Design the window through which a motion detector in an outdoor lamp sees people, up to 6 m away and over 120 degrees. It must pass body heat, split the view into zones and keep rain out.

Datum: the dome's centre, z outward.
- Detector: a can 8.2 mm across on the axis, its window at z 0.6.
- Housing, from outside in: an opening 16.4 mm across from z 1 to -1, then a socket 18.5 mm across down to its end face at z -3. An O-ring of 16 x 1.5 mm sits in the socket and seals on this part.
- A circuit board at z -4.9 keeps the part from falling inward.
- Behind the socket there is room for 22 mm across.

It sees sun, frost and the odd knock. Quantity: 50,000 a year.

HDPE passes the long infrared that skin gives off, where ordinary clear plastics block it. It still absorbs some, so the wall is only 0.8 mm. That is thin for a knock, a trade for range. Plain HDPE also turns brittle in the sun and would then crack and let rain in, so the dome is moulded in a grade that is UV-stabilised with hindered amines, but not with carbon black, which absorbs the infrared.

The outside is a smooth half sphere of 8 mm radius that sheds dirt. Inside are 17 small lenses: one on the axis, six at 30 degrees and ten at 60 degrees, which covers the 120. Each bulges 0.4 mm inward with 7 mm radius. With an index of 1.54 the focus is 1 / (0.54 x (1/8 + 1/7)) = 6.9 mm, about the distance to the detector.

Below the dome a seat 16.2 mm across leaves 1.15 mm for the 1.5 mm O-ring, a squeeze of 23%. A flange 20.6 mm across stops on the socket's end face. The skirt ends 0.2 mm above the circuit board, so the board traps the dome without pressing on it. The mould parts under the flange, clear of the seal.

The model, in CadQuery:

```python
"""Sensor dome. Origin at the dome's centre. Its flange stops on the socket, and the control board traps its skirt.

Material: HDPE, UV-stabilised with hindered amines, without carbon black.
"""

import math

import cadquery as cq

DOME_Z = 4
DOME_R = 8
DOME_T = 0.8
DOME_SEAT = 3
FLANGE_R = 10.3
DOME_FLANGE = DOME_SEAT - 2
DOME_PLAY = 0.2
FACET_R, FACET_H, FACETS = 7, 0.4, {0: 1, 30: 6, 60: 10}  # lenses inside the dome, degrees off its axis: count
CONTROL_Z = -2.5
BOARD_T = 1.6

foot, flange, inner = CONTROL_Z + BOARD_T + DOME_PLAY - DOME_Z, DOME_FLANGE - DOME_Z, DOME_R - DOME_T
diagonal = math.sqrt(0.5)
dome = (
    cq.Workplane("XZ")
    .moveTo(inner, 0)
    .lineTo(inner + 0.1, foot)
    .lineTo(DOME_R + 0.3, foot)
    .lineTo(DOME_R + 0.35, flange - 1)
    .lineTo(FLANGE_R, flange - 1)
    .lineTo(FLANGE_R, flange)
    .lineTo(DOME_R + 0.1, flange)
    .lineTo(DOME_R + 0.1, DOME_SEAT - DOME_Z)
    .lineTo(DOME_R, 0)
    .threePointArc((DOME_R * diagonal, DOME_R * diagonal), (0, DOME_R))
    .lineTo(0, inner)
    .threePointArc((inner * diagonal, inner * diagonal), (inner, 0))
    .close()
    .revolve(360, (0, 0, 0), (0, 1, 0))
)

lens = cq.Workplane(origin=(0, 0, inner - FACET_H + FACET_R)).sphere(FACET_R, direct=(0, 0, -1), angle1=68)
for angle, count in FACETS.items():
    tilted = lens.rotate((0, 0, 0), (0, 1, 0), angle)
    for n in range(count):
        dome = dome.union(tilted.rotate((0, 0, 0), (0, 0, 1), 360 * (n + 0.5) / count))  # each focuses one zone on the detector

result = dome
```
